The motor of a toy locomotive lies at right angles to the axle it drives, and the two axes meet. Please design one gear that can be used on both shafts, at equal speed.

Take the crossing point of the axes as datum. The motor's front face is 12.1 mm from it along one axis; a bush on the axle has its face 12.1 mm away along the other. The gears must run between these without rubbing. Both shafts are cross-shaped, 4.65 mm over the tips with 1.85 mm arms, and the gear is pushed on by hand.

Speed is about 66 rpm, and torque reaches 0.15 N m when the wheels are held. There is no lubrication. Two drive the axle and two more decorate the chimney, so we need 80,000 a year.

Equal speed at 90 degrees means a mitre pair, and two identical gears need only one mould. Each gear's back sits 11.9 mm from the crossing point, which leaves 0.2 mm to the motor's face or the bush.

I choose 20 teeth of module 1 on a 1 mm disc of 21.2 mm diameter; the whole gear is 3.8 mm thick. The disc backs the teeth at their large end. The teeth are trimmed to 21 mm diameter, which leaves 3.4 mm of face. At a mean radius of 9.3 mm, 0.15 N m gives 16 N on the teeth. Over that face it is roughly 15 MPa in bending, light work for acetal. It also runs dry, though two gears of the same plastic wear faster than an unlike pair.

The cross hole has a lead-in at each mouth and 1.8 mm of full section between. Its flanks carry the torque at about 11 MPa, and two small ribs grip the axle. A ring-shaped recess, 2 mm deep in the back, thins the body between hub and rim. It comes from the core, so the mould needs no side action.

The model, in CadQuery:

```python
"""Bevel gear. A mitre gear on a disc, its back at z = 0 and the apex of its cones, where the shafts' axes cross, at z = 11.9."""

import math
import cadquery as cq

PITCH = 8
RING = 7.2  # the hub's diameter at the bottom of the recess
CROSS, CROSS_ARM, CROSS_LEAD = 4.75, 1.9, 1.0  # free on an axle's tips and on its flanks, which carry the torque
CROSS_GRIP, CROSS_RIB_WIDE, CROSS_RIB_LONG = 4.58, 0.8, 1.5  # two opposite ribs hold the axle: a bush slides at 11 N, a wheel or gear at 22
MODULE, PRESSURE_ANGLE, BACKLASH = 1, 20, 0.16
BEVEL_TEETH, BEVEL_D, BEVEL_DISC, BEVEL_THICK, BEVEL_APEX = 20, 21.2, 1.0, 3.8, 11.9


def turned(points):
    """A solid of revolution about Z, from (radius, z) points."""
    return cq.Workplane("XZ").polyline(points).close().revolve(360, (0, 0), (0, 1))


def polar(r, degrees):
    return r * math.cos(math.radians(degrees)), r * math.sin(math.radians(degrees))


def cross(across, arm):
    return cq.Sketch().rect(across + 1, arm).rect(arm, across + 1).clean().circle(across / 2, mode="i").clean()


def cross_ribs(low, high):
    """The two ribs in the ends of a cross hole's arms on Y, ramped off at their sides and beyond low and high."""
    crest, root, ramp = CROSS_GRIP / 2, CROSS_GRIP / 2 + 0.4, 1
    side, edge = CROSS_RIB_WIDE / 2, math.sqrt(crest**2 - (CROSS_RIB_WIDE / 2) ** 2)
    return (
        cq.Workplane("XY")
        .polyline([(0, edge - side / 2), (side + ramp, edge + ramp / 2), (-side - ramp, edge + ramp / 2)])
        .close()
        .extrude(PITCH, both=True)
        .mirror("XZ", union=True)
        .intersect(turned([(root, low - ramp), (root, high + ramp), (crest, high), (crest, low)]))
    )


def cross_hole(half):
    """A cross hole along Z with a lead-in at each mouth."""
    lead = (
        cq.Workplane("XY")
        .placeSketch(
            cross(CROSS, CROSS_ARM).moved(cq.Location((0, 0, half - CROSS_LEAD))),
            cross(CROSS + 0.35, CROSS_ARM + 0.3).moved(cq.Location((0, 0, half))),
        )
        .loft(ruled=True)
    )
    return (
        cq.Workplane("XY")
        .placeSketch(cross(CROSS, CROSS_ARM))
        .extrude(half - CROSS_LEAD, both=True)
        .union(lead)
        .union(lead.mirror("XY"))
        .cut(cross_ribs(-CROSS_RIB_LONG / 2, CROSS_RIB_LONG / 2))
    )


def toothed(count, flank, z):
    """A gear's outline at height z with a tooth on X. flank: (radius, half angle) at the root, at the involute's start, at the pitch and at the tip."""
    root, root_half = flank[0]
    outline = cq.Workplane("XY", origin=(0, 0, z)).moveTo(*polar(root, -root_half))
    for n in range(count):
        middle = 360 * n / count
        rise, fall = ([polar(r, middle + way * half) for r, half in flank] for way in (-1, 1))
        outline = (
            outline.lineTo(*rise[1])
            .threePointArc(rise[2], rise[3])
            .lineTo(*fall[3])
            .threePointArc(fall[2], fall[1])
            .lineTo(*fall[0])
        )
        if n < count - 1:
            outline = outline.lineTo(*polar(root, middle + 360 / count - root_half))
    return outline.close().val()


def half_angle(module, count, r, thinned):
    """Half the angle that an involute tooth takes up at radius r."""
    pressure = math.radians(PRESSURE_ANGLE)
    roll = math.acos(min(1, module * count / 2 * math.cos(pressure) / r))
    return math.degrees((math.pi / 2 - thinned / module) / count + math.tan(pressure) - pressure - math.tan(roll) + roll)


def involute(module, count, thinned, addendum=1.0, dedendum=1.25):
    pitch = module * count / 2
    root, base = pitch - dedendum * module, pitch * math.cos(math.radians(PRESSURE_ANGLE))
    radii = [root, base, pitch, pitch + addendum * module]
    return [(r, half_angle(module, count, r, thinned)) for r in radii]


back_cone = BEVEL_TEETH * math.sqrt(2)  # teeth of the spur gear that lies on the back cone
slant = MODULE * back_cone / 2
flank = [(math.tan(math.pi / 4 + math.atan(r / slant - 1)), half * math.sqrt(2)) for r, half in involute(MODULE, back_cone, BACKLASH, 0.9)]
outlines = [toothed(BEVEL_TEETH, [(r * (BEVEL_APEX - z), half) for r, half in flank], z) for z in (BEVEL_DISC, BEVEL_THICK)]

result = (
    cq.Workplane(obj=cq.Solid.makeLoft(outlines, True))
    .intersect(cq.Workplane("XY").circle(BEVEL_D / 2 - 0.1).extrude(BEVEL_THICK))
    .union(cq.Workplane("XY").circle(BEVEL_D / 2).extrude(BEVEL_DISC))
    .cut(turned([(RING / 2 - 0.1, 0), (RING / 2, BEVEL_THICK - 1.8), (6, BEVEL_THICK - 1.8), (7.4, 0)]))
    .cut(cross_hole(BEVEL_THICK / 2).translate((0, 0, BEVEL_THICK / 2)))
)
```
